On a leg machine, foam rollers are pushed on steel bars of 25 mm outside and 20 mm inside diameter, with a loose 75 mm plastic ring, 3 mm thick and with a 26 mm bore, outside each roller and flush with the bar's end. This part closes the bar and keeps ring and roller on when a leg shoves them sideways with about 100 N. Bare legs brush against it, the bars' bores vary a little, and 8,000 a year are needed.

A push-in cap needs no thread or screw in the bar, and 8,000 a year suits injection moulding. I choose soft TPE, because barbs that give can take up the scatter of the tube's bore.

The holding force comes from the plug. It is 30 mm long with six barbs, 21.2 mm over their crests in a 20 mm bore. I estimate about 125 N to pull it out, which is close enough to the target to need a test. The barbs are formed between two slides, since they couldn't be drawn straight out of a mould. The slides also reach into the hollow under the head, where its rim would trap them, so a sleeve that forms the outer part of the hollow draws back first and leaves each slide room to open by 4 mm.

The head is 65 mm across, so it bears widely on the ring, and it has a 6 mm rim and a low dome. Left plain, rim and dome would meet in a sharp corner of about 100° all round, where bare legs brush against it, so this edge is rounded to a radius of 2 mm. Head and plug are cored to walls of 2.4 to 3.6 mm, and 4.2 mm in the short boss between them, to avoid sink marks and long cooling.

CAD program (FreeCAD, mm):

```python
"""Roller cap."""

import FreeCAD as App
import Part
from FreeCAD import Vector
from math import atan2, cos, radians, sin, tan

ROUND, ROUND_WALL = 25, 2.5  # the steel bar's outside diameter and wall
BORE = ROUND - 2 * ROUND_WALL
SKIN = 2.5
BARB_LAND = 1
BARB_RAMP = 4
BARB_H = 0.7
DRAFT = 1
ROLLER_BARBS, ROLLER_GRIP = 6, 1.2  # number of barbs, and how much larger in diameter than the bore their crests are
ROLLER_CAP_D, ROLLER_CAP_RIM, ROLLER_CAP_CROWN = 65, 6, 8
EDGE_R = 2  # between rim and dome, where bare legs brush against the cap


def turned(profile):
    """A closed outline of (radius, z), turned about z."""
    points = [Vector(r, 0, z) for r, z in profile]
    face = Part.Face(Part.makePolygon(points + points[:1]))
    return face.revolve(Vector(0, 0, 0), Vector(0, 0, 1), 360)


def dome(d, rim, crown):
    """A drafted disc with a domed top and a rounded edge, standing on z = 0."""
    top = d / 2 - rim * tan(radians(2 * DRAFT))
    drop = crown - rim
    radius = (top**2 + drop**2) / (2 * drop)
    half = atan2(drop, top)  # half the angle of the arc, which is level at the crown
    centre = Vector(0, 0, 0)
    foot = Vector(d / 2, 0, 0)
    shoulder = Vector(top, 0, rim)
    middle = Vector(radius * sin(half), 0, crown - radius * (1 - cos(half)))
    peak = Vector(0, 0, crown)
    outline = Part.Wire([
        Part.LineSegment(centre, foot).toShape(),
        Part.LineSegment(foot, shoulder).toShape(),
        Part.Arc(shoulder, middle, peak).toShape(),
        Part.LineSegment(peak, centre).toShape(),
    ])
    disc = Part.Face(outline).revolve(Vector(0, 0, 0), Vector(0, 0, 1), 360)
    edges = [e for e in disc.Edges if all(abs(v.Z - rim) < 1e-5 for v in e.Vertexes)]
    return disc.makeFillet(EDGE_R, edges)


def recess(d, crown):
    """The hollow under such a dome."""
    return turned([(0, 0), (d / 2 - SKIN, 0), (d / 2 - SKIN - 0.3, crown - SKIN - 2), (d / 4, crown - SKIN - 1), (0, crown - SKIN - 1)])


def plug(barbs, grip):
    """A barbed plug for the round tube's bore."""
    crest = BORE / 2 + grip / 2
    profile = [(0, 0)]
    for k in range(barbs):
        z = -k * (BARB_LAND + BARB_RAMP)
        profile += [(crest, z), (crest, z - BARB_LAND), (crest - BARB_H, z - BARB_LAND - BARB_RAMP)]
    profile.append((0, -barbs * (BARB_LAND + BARB_RAMP)))
    return turned(profile)


d = ROLLER_CAP_D
rim = ROLLER_CAP_RIM
crown = ROLLER_CAP_CROWN
barbs = ROLLER_BARBS
grip = ROLLER_GRIP

length = barbs * (BARB_LAND + BARB_RAMP)
slope = tan(radians(DRAFT))
boss_h = crown - SKIN - 1
boss = Part.makeCone(BORE / 2 + 1, BORE / 2 + 1 + boss_h * slope, boss_h)
hollow_h = length + crown - SKIN - 0.5
hollow = Part.makeCone(BORE / 2 - SKIN, BORE / 2 - SKIN - hollow_h * slope, hollow_h, Vector(0, 0, -length))

result = (
    dome(d, rim, crown)
    .cut(recess(d, crown))
    .fuse(boss)
    .fuse(plug(barbs, grip))
    .cut(hollow)
    .removeSplitter()
)
Part.show(result)
```
